- Fork that holds a driven wheel under its vertical steering shaft, in a cart for factory halls.
- Datum: steering axis, heights from the floor.
- Wheel: 203 diameter, tyre 50 wide, axle at 101.5. The M12 axle has flats 10 apart, and its shoulders are 77.8 apart. The flats pass up to 20 N m into the fork, when motor and brake act together. The wheel must come out downward.
- Shaft: a 50 mm flange lands at height 214, with a 16 mm pilot and four M6 on a 38 mm circle.
- An 8 mm stop pin stands upright 24.5 from the axis, square to the axle on the side toward the middle of the cart (+y). It is welded into the fork from below.
- A cable drum lies on top, held by four M4 at (±24, ±24). The wheel's 6 mm cable climbs inside one leg.
- Loads: 900 N upward, 450 N sideways at the floor.
- Room: 105 round the axis, and not below 60.
- 1200 a year.

Sideways load decides the thickness. With 450 N at the floor, each leg's upper corner carries about 12 N m. With the 900 N on top, one leg also pushes with up to 1290 N, 17 mm outside the shaft's flange, which adds 22 N m. Across the 6 mm web, less its screw holes, that makes 95 MPa, comfortable for S355.

So it is one strip of 6 mm plate, cut by laser and pressed into a U with a 78 mm gap. There is no weld in the fork itself. The web is 68 wide and leaves 5 mm over the tyre. Below height 165 the legs taper to a 20 mm radius round the axle.

The axle slots are 10.2 wide and open downward: they hold the flats against turning, and the wheel drops out once its nuts are loose. The M6 screws are countersunk from below, clear of the tyre. Two 6.5 mm holes in one leg take cable clips. It is tumbled and, once the stop pin is welded in, powder coated. A coat of 0.06 to 0.12 mm on each face can use up the 0.2 mm of play at the axle's flats and shoulders, and it creeps under clamped joints. So the slots, both faces of the legs round them, the flange's seat with the pin, the countersinks and the M4 threads are masked.

The model, in CadQuery:

```python
"""Yoke."""

import math
import cadquery as cq

WHEEL_D = 203
AXLE_Z = WHEEL_D / 2
AXLE = 12
AXLE_FLATS = 10
AXLE_PLAY = 0.2
FORK_GAP, YOKE_T, YOKE_R, YOKE_W = 78, 6, 8, 68
YOKE_TOP, YOKE_KNEE, YOKE_TIP_R = 214, 165, 20
STOP_R = 24.5
STOP_PIN = 8
LEAD_D = 6
DRUM_R = 84
DRUM_WALL = 2
DRUM_SLOT = 6.6
LOOP_R = DRUM_R - DRUM_WALL - DRUM_SLOT / 2
DRUM_SCREWS = [(x, y) for x in (-24, 24) for y in (-24, 24)]
CLAMP_T = 1.2
CLAMP_Z = 205
RISER_Y = LOOP_R
RISER_ZS = (148, CLAMP_Z + CLAMP_T + LEAD_D / 2)
RISER_SLANT = math.degrees(math.atan2(RISER_Y, RISER_ZS[1] - RISER_ZS[0]))
LEAD_CLIPS, CLIP_HOLE = ((0, 134, 0), (22, RISER_ZS[0] + 22 / math.tan(math.radians(RISER_SLANT)), RISER_SLANT)), 6.5  # y, z and slant
FLANGE_PCD = 38
SHAFT_FOOT = 16
CLEAR = {3: 3.4, 4: 4.5, 5: 5.5, 6: 6.6, 8: 9}
SUNK_HEAD = {6: (13.44, 3.72, 4)}  # ISO 10642: head, height, key


def rounded_block(width, bottom, top, r):
    """A block as deep as the yoke, its two upper edges along y rounded."""
    return (
        cq.Workplane("XY", origin=(0, 0, bottom))
        .box(width, YOKE_W, top - bottom, centered=(True, True, False))
        .edges("|Y and >Z")
        .fillet(r)
    )


tip = AXLE_Z - YOKE_TIP_R
strip = rounded_block(FORK_GAP + 2 * YOKE_T, tip - 1, YOKE_TOP, YOKE_R + YOKE_T).cut(
    rounded_block(FORK_GAP, tip - 1, YOKE_TOP - YOKE_T, YOKE_R)
)

lean = math.asin((YOKE_W / 2 - YOKE_TIP_R) / (YOKE_KNEE - AXLE_Z))
touch = (YOKE_TIP_R * math.cos(lean), AXLE_Z - YOKE_TIP_R * math.sin(lean))
outline = (
    cq.Workplane("YZ")
    .moveTo(*touch)
    .lineTo(YOKE_W / 2, YOKE_KNEE)
    .lineTo(YOKE_W / 2, YOKE_TOP)
    .lineTo(-YOKE_W / 2, YOKE_TOP)
    .lineTo(-YOKE_W / 2, YOKE_KNEE)
    .lineTo(-touch[0], touch[1])
    .threePointArc((0, tip), touch)
    .close()
    .extrude(FORK_GAP, both=True)
)

# the slot holds the axle by its flats
slot_r, slot_y = (AXLE + AXLE_PLAY) / 2, (AXLE_FLATS + AXLE_PLAY) / 2
slot_z = AXLE_Z + math.sqrt(slot_r**2 - slot_y**2)
slot = (
    cq.Workplane("YZ")
    .moveTo(-slot_y, AXLE_Z - 2 * YOKE_TIP_R)
    .lineTo(slot_y, AXLE_Z - 2 * YOKE_TIP_R)
    .lineTo(slot_y, slot_z)
    .threePointArc((0, AXLE_Z + slot_r), (-slot_y, slot_z))
    .close()
    .extrude(FORK_GAP, both=True)
)

clip_holes = (
    cq.Workplane("YZ")
    .pushPoints([(y, z) for y, z, _ in LEAD_CLIPS])
    .circle(CLIP_HOLE / 2)
    .extrude(FORK_GAP)
)

yoke = strip.intersect(outline).cut(slot).cut(clip_holes)

# a thread is drawn at its major diameter
yoke = (
    yoke.copyWorkplane(cq.Workplane("XY", origin=(0, 0, YOKE_TOP)))
    .pushPoints([(0, 0)])
    .hole(SHAFT_FOOT + 0.3, YOKE_T)
    .pushPoints([(0, STOP_R)])
    .hole(STOP_PIN + 0.3, YOKE_T)
    .pushPoints(DRUM_SCREWS)
    .hole(4, YOKE_T)
)

underside = cq.Plane(origin=(0, 0, YOKE_TOP - YOKE_T), xDir=(1, 0, 0), normal=(0, 0, -1))
yoke = (
    yoke.copyWorkplane(cq.Workplane(underside))
    .polarArray(FLANGE_PCD / 2, 45, 360, 4)
    .cskHole(CLEAR[6], SUNK_HEAD[6][0], 90, YOKE_T)
)

result = yoke
```
